On each side of a lifting carriage, two open linear bearing blocks run on one vertical 30 mm shaft. This part joins them to the carriage's side plate and keeps them in line. The blocks are 91 mm wide and 140 mm long, stand 180 mm apart between centres, and have M8 threads on 75 x 110 mm. The side plate lies 42 mm from their mounting faces, of which about 2 mm must stay free for packing, and it is braced 110 mm above and below the carriage's middle. One block may be pushed with 3.5 kN while the other is pulled as hard. The moving mass should stay low. A year's build takes 120.

Two separate spacers would each have to be lined up with the shaft. One piece under both blocks gives them a common machined face, so I mill it from 6061-T6 flat in two set-ups and anodise it.

A flange of 91 x 320 x 12 mm covers both blocks exactly. Two pads, 48 x 75 mm, rise to 40 mm and leave 2 mm for shims. They stand 220 mm apart, where the side plate is braced, so the load doesn't bend the plate between its supports.

The narrow pads leave the block screws' heads free beside them. The inner screws lie 37.5 mm from the pad. With half of 3.5 kN on them, the flange sees 1,750 x 37.5 / (91 x 12² / 6) = 30 MPa.

Each pad has four M8 threads, 18 mm deep, and a 6 mm pin hole that fixes the position once the shims are right. The pin hole is drilled and reamed only then, through the 12 mm side plate and into the pad in one go.

The part in build123d (millimetres):

```python
"""Carrier. Holds the two blocks of one rail in line; its pads lie where the side plate is braced.
z = 0 is the blocks' mounting face, and z runs toward the side plate; y runs along the shaft, from the carriage's middle."""

import math
from typing import NamedTuple
from build123d import *

X, Y, Z = Vector(1, 0, 0), Vector(0, 1, 0), Vector(0, 0, 1)
BOTH = (-1, 1)
STANDING = (Align.CENTER, Align.CENTER, Align.MIN)
CUT = Mode.SUBTRACT
PITCH = {4: 0.7, 5: 0.8, 6: 1, 8: 1.25, 10: 1.5, 12: 1.75}
TAP_DRILL = {4: 3.3, 5: 4.2, 6: 5, 8: 6.8, 10: 8.5, 12: 10.2}
CLEAR = {4: 4.5, 5: 5.5, 6: 6.6, 8: 9, 10: 11, 12: 14}
COUNTERBORE = {4: (8, 4.5), 6: (11, 6.5), 8: (15.5, 5), 10: (18, 6)}
DRILL_POINT, LEAD_IN = 140, 0.5
PIN_D = 6
PIN_L = 24
PIN_ROOM = 2
RAIL_SEAT_T = 3


class Guide(NamedTuple):
    """Catalogue sizes of a supported round rail and its open block; heights count from the rail's seat."""
    shaft: float
    centre: float
    foot: float
    foot_t: float
    neck: float
    gauge: float
    screw: int
    top: float
    width: float
    length: float
    height: float
    flange: float
    bush: float
    pattern: tuple
    thread: int


TBR30 = Guide(30, 36.5, 75, 12, 12, 60, 6, 70, 91, 140, 48, 15, 45, (75, 110), 8)
CARRIAGE_T = 12
SWITCH_REACH = 115  # from the column's face, under the rail's seat, to the side plate
LIFT_BLOCK_SPAN, WEB_SPAN = 180, 220
CARRIER_FLANGE, CARRIER_W, CARRIER_PAD, CARRIER_SCREWS = 12, 48, 75, (24, 44)
CARRIER_SHIM_T = 2
CARRIER_L, CARRIER_H = LIFT_BLOCK_SPAN + TBR30.length, SWITCH_REACH - RAIL_SEAT_T - TBR30.top - CARRIER_SHIM_T


def at(origin, up=Z, along=None):
    """A place: the piece's z goes to up, and its x to along."""
    return Plane(origin=origin, x_dir=along or (Y if abs(up.X) > 0.5 else X), z_dir=up).location


def corners(w, h):
    return [(i * w / 2, j * h / 2) for i in BOTH for j in BOTH]


class Holes(NamedTuple):
    """Like holes: their mouths, the way in, size and depth. kind: plain, stopped (plain and blind), reamed, tapped (through), blind (tapped) or sunk (counterbored)."""
    spots: list
    way: Vector
    d: float
    depth: float
    kind: str = "plain"
    sink: tuple = ()

    @property
    def counterbore(self):
        return self.sink or COUNTERBORE[self.d]

    @property
    def drilled(self):
        return self.depth + 3 * PITCH[self.d] if self.kind == "blind" else self.depth


def span(size, middle=0):
    return middle - size / 2, middle + size / 2


def rod(d, length, spots=((0, 0, 0),), way=Z, mode=Mode.ADD):
    with Locations([at(spot, way) for spot in spots]):
        Cylinder(d / 2, length, align=STANDING, mode=mode)


def drill(*groups):
    """Cuts groups of holes in the part that is being built."""
    for holes in groups:
        rod(CLEAR[holes.d] if holes.kind == "sunk" else holes.d, holes.depth, holes.spots, holes.way, CUT)
        if holes.kind == "sunk":
            rod(*holes.counterbore, holes.spots, holes.way, CUT)
        if holes.kind in ("blind", "stopped"):
            core = TAP_DRILL[holes.d] if holes.kind == "blind" else holes.d
            rod(core, holes.drilled, holes.spots, holes.way, CUT)
            with Locations([at(Vector(spot) + holes.way * holes.drilled, holes.way) for spot in holes.spots]):
                Cone(core / 2, 0, core / 2 / math.tan(math.radians(DRILL_POINT / 2)), align=STANDING, mode=CUT)


CARRIER_HOLES = Holes([(x, y + middle, CARRIER_FLANGE) for middle in span(LIFT_BLOCK_SPAN) for x, y in corners(*TBR30.pattern)], -Z, CLEAR[8], CARRIER_FLANGE)
CARRIER_TAPS = Holes([(x, y + middle, CARRIER_H) for middle in span(WEB_SPAN) for x, y in corners(*CARRIER_SCREWS)], -Z, 8, 18, "blind")
CARRIER_PINS = Holes([(0, y, CARRIER_H) for y in span(WEB_SPAN)], -Z, PIN_D, PIN_L - CARRIAGE_T + PIN_ROOM, "stopped")

with BuildPart() as part:
    Box(TBR30.width, CARRIER_L, CARRIER_FLANGE, align=STANDING)
    with GridLocations(0, WEB_SPAN, 1, 2):
        Box(CARRIER_W, CARRIER_PAD, CARRIER_H, align=STANDING)
    chamfer(part.edges().filter_by(Axis.Y).group_by(Axis.Z)[-1], 2 * LEAD_IN)
    drill(CARRIER_HOLES, CARRIER_TAPS, CARRIER_PINS)

result = part.part
```
